At the tail of a quadcopter, one part holds both radio antennas on two upright 5 mm posts, 18.6 mm apart and 35 mm high between floor and roof plates that end 4.3 mm behind the posts' centres. From the point midway between the posts on the floor, a flanged SMA socket (6.35 mm thread, two M2 screws 12.2 mm apart) is centred 12.5 mm back and 35 mm up, leaning back 42°, with its flange and lead underneath; a T antenna lies crosswise 35 mm back and 3.6 mm up, with a 22.4 mm long body and 2.8 mm collars on its whips just outside it. The SMA socket carries a 15 g antenna about 180 mm long that meets branches and hard landings, and 2,000 mounts a year are required.

A long antenna levers hard on its mount when it hits something, so the mount should give and spring back. TPU does that, and at this volume it can be moulded.

Two sleeves slip over the posts. Their bores taper from 5.4 to 4.8 mm, so they slide on easily and grip near the top. At 34.8 mm high they fit between the plates.

Behind them, a hood with 2.2 mm walls carries a 2.5 mm roof sloped at 42°, square to the socket. The two flange screws stop the socket turning when the antenna is screwed on. An opening 13.5 mm wide at the back lets the flange be turned into place from below.

Two prongs reach back to the T antenna. Their 2.6 mm eyes stretch over the whips and grip the 2.8 mm collars. The eyes and the sloping holes cross the mould's pull, so they are drilled afterwards. Outer walls have 1° of draft.

The part in build123d (millimetres):

```python
"""Tail mount. y runs backwards from a point 96 mm ahead of the posts' centres, and z upwards from the floor."""

from math import cos, radians, sin, tan
from build123d import *

BAY_H = 35
M2_HOLE = 2.2
TAIL_POST = (9.3, 96)
SMA_HOLE = 6.5
DRAFT = 1
SLEEVE_D, SLEEVE_H, SLEEVE_BORE = 9.4, BAY_H - 0.2, (5.4, 4.8)
HOOD_W, HOOD_Y, HOOD_R, HOOD_WALL, ROOF_T, DOOR_W = 23.5, (98, 114.5), 5, 2.2, 2.5, 13.5
HOOD_H, HOOD_STEP_Y = 39.5, 101.2
SMA_Y = 108.5
SMA_Z = 35
SMA_TILT = 42
SMA_SCREW_X = 6.1
FORK, FORK_H = [(8.4, 110), (10.9, 108), (14.4, 132), (11.6, 132)], 7
EYE_D, EYE_X, EYE_BOSS = 2.6, 13.4, (4.2, 7, 1.2)  # the prongs' closed eyes stretch over the T antenna's tips and grip its collars
DIPOLE_Y = 131
DIPOLE_Z = 3.6
UP = (Align.CENTER, Align.CENTER, Align.MIN)


def outline(corners, plane=Plane.XY):
    """A face through corners (x, y, radius)."""
    clockwise = sum(a[0] * b[1] - a[1] * b[0] for a, b in zip(corners, corners[1:] + corners[:1])) < 0
    with BuildSketch() as sketch:
        Polygon(*[c[:2] for c in (corners[::-1] if clockwise else corners)], align=None)
        for x, y, radius in corners:
            if radius:
                fillet(sketch.vertices().sort_by_distance((x, y, 0))[0], radius)
    return plane * sketch.face()


def both_sides(half):
    """The whole of an outline that is symmetric about x = 0."""
    half = [c for c in half if c[0] or c[2]]
    return half + [(-x, y, r) for x, y, r in reversed(half) if x]


def pair(x, y):
    return [(-x, y), (x, y)]


ROOF = Plane((0, SMA_Y, SMA_Z), x_dir=(1, 0, 0), z_dir=(0, sin(radians(SMA_TILT)), cos(radians(SMA_TILT))))


def hood(inset, front, roof):
    """The hood's outer body, or the room inside it."""
    x, y = HOOD_W / 2 - inset, HOOD_Y[1] - inset
    with BuildPart() as body:
        extrude(outline([(-x, front, 0), (x, front, 0), (x, y, HOOD_R - inset), (-x, y, HOOD_R - inset)]), HOOD_H + inset, taper=DRAFT)
        split(bisect_by=ROOF.offset(-roof), keep=Keep.BOTTOM)
    return body.part


def hood_door():
    """Open up to the roof, so that the socket's flange can be turned into place."""
    with BuildPart() as door:
        extrude(outline(both_sides([(DOOR_W / 2, SMA_Y, 0), (DOOR_W / 2, HOOD_Y[1] + 3, 0)])), SMA_Z, taper=4)
        split(bisect_by=ROOF.offset(-ROOF_T), keep=Keep.BOTTOM)
    return door.part


def tail_moulding():
    step = [(HOOD_Y[0] - 1, SLEEVE_H - 0.5, 0), (HOOD_STEP_Y, SLEEVE_H - 0.5, 0), (HOOD_STEP_Y + 0.5, HOOD_H + 1, 0), (HOOD_Y[0] - 1, HOOD_H + 1, 0)]
    with BuildPart() as mount:
        add(hood(0, HOOD_Y[0], 0))
        for side in (1, -1):
            extrude(outline([(side * x, y, 0) for x, y in FORK]), FORK_H, taper=DRAFT)
        with BuildSketch(), Locations(*pair(EYE_X, DIPOLE_Y)):
            RectangleRounded(*EYE_BOSS)
        extrude(amount=FORK_H, taper=DRAFT)
        add(hood(HOOD_WALL, HOOD_Y[0] - 2, ROOF_T), mode=Mode.SUBTRACT)
        add(hood_door(), mode=Mode.SUBTRACT)
        extrude(outline(step, Plane.YZ), HOOD_W, both=True, mode=Mode.SUBTRACT)
        with Locations(*pair(*TAIL_POST)):
            Cone(SLEEVE_D / 2, SLEEVE_D / 2 - SLEEVE_H * tan(radians(DRAFT)), SLEEVE_H, align=UP)
            Cone(SLEEVE_BORE[0] / 2, SLEEVE_BORE[1] / 2, SLEEVE_H, align=UP, mode=Mode.SUBTRACT)
    return mount.part


with BuildPart() as mount:
    add(tail_moulding())
    with Locations(ROOF.location):
        Cylinder(SMA_HOLE / 2, 2 * ROOF_T + 1, mode=Mode.SUBTRACT)
        with Locations(*pair(SMA_SCREW_X, 0)):
            Cylinder(M2_HOLE / 2, 2 * ROOF_T + 1, mode=Mode.SUBTRACT)
    with Locations((0, DIPOLE_Y, DIPOLE_Z)):
        Cylinder(EYE_D / 2, 2 * HOOD_W, rotation=(0, 90, 0), mode=Mode.SUBTRACT)

result = mount.part
```
